The upper end of a valve's bellows needs a fixed anchor that also closes the vacuum chamber. Datum: the top face of the chamber's rim.

What it meets:
- Chamber rim: welded, 38.4 mm bore, with a step 43.2 mm wide and 1.5 mm deep for a 38 × 2 mm O-ring.
- Actuator cover above: a recess 44.8 mm wide and 1.2 mm deep. Its screws must clamp this part and nothing else.
- Bellows below: 316L, 29 mm outside, 15 mm inside, ending 5.0 mm under the datum; helium-tight joint.
- Stem: 9.92 mm, sliding 10 mm through the centre.
- Guide bush: 12 mm outside, hanging from the cover to 3.0 mm under the datum. It must not be able to work its way out.

About 3 cm³ of air moves in and out of the bellows each stroke and must reach a groove in the cover's underside, 8 mm and more from the axis. Pressure 1 bar, bake 150 °C, 300 a year.

One turned piece of 304 does the sealing, the anchoring and the bush's retention.

Its rim is 44.7 mm wide and 1.5 mm thick, so it stands 0.3 mm proud of the cover's recess and takes the whole clamping force. Below it a 38.0 mm pilot forms the O-ring's inner wall. The pilot has 0.4 mm of play because the chamber's bore has been welded and may have moved. With the rim down on metal, the cord is squeezed 25%.

The top is dished 24 mm wide and 5 mm deep to make room for the bush. The dish's floor lies 0.5 mm under the bush's end, so the bush cannot creep further than that. A slot 15 mm long and 3 mm wide through the floor reaches past the bush's edge and lets the bellows breathe.

Underneath, a 0.8 mm lip below a 27 mm neck is thin enough to melt evenly with the bellows' edge.

The part in CadQuery (millimetres):

```python
"""Bellows plate."""

import cadquery as cq

EDGE = 0.3  # broken edges
PLAY = 0.1  # on diameter, between the rim and the cover's recess
BARREL_BORE = 38.4
BELLOWS_D = 29
LIP_T, LIP_NECK_D, LIP_NECK_W = 0.8, 27, 1.2  # weld lips for the bellows
RECESS_D, RIM_T, PILOT_H, DISH_D, DISH_DEEP, PLATE_BORE = 44.8, 1.5, 3, 24, 5, 10.8
PILOT_PLAY = 0.4
BUSH_D = 12
BREATH_W = 3
PLATE_DROP = PILOT_H + LIP_NECK_W + LIP_T

rim = cq.Workplane("XY").circle((RECESS_D - PLAY) / 2).extrude(RIM_T).edges(">Z").chamfer(EDGE)
pilot = (
    cq.Workplane("XY")
    .circle((BARREL_BORE - PILOT_PLAY) / 2)
    .extrude(-PILOT_H)
    .edges("<Z")
    .chamfer(EDGE)
)
neck = cq.Workplane("XY").circle(LIP_NECK_D / 2).extrude(-PLATE_DROP)
lip = cq.Workplane("XY", origin=(0, 0, -PLATE_DROP)).circle(BELLOWS_D / 2).extrude(LIP_T)

# the bellows breathes past the end of the bush
breather = cq.Workplane("XY").slot2D(BUSH_D + BREATH_W, BREATH_W).extrude(-PLATE_DROP)

plate = (
    rim.union(pilot)
    .union(neck)
    .union(lip)
    .faces(">Z")
    .workplane(origin=(0, 0, RIM_T))
    .cboreHole(PLATE_BORE, DISH_D, DISH_DEEP)
    .cut(breather)
)

result = plate
```
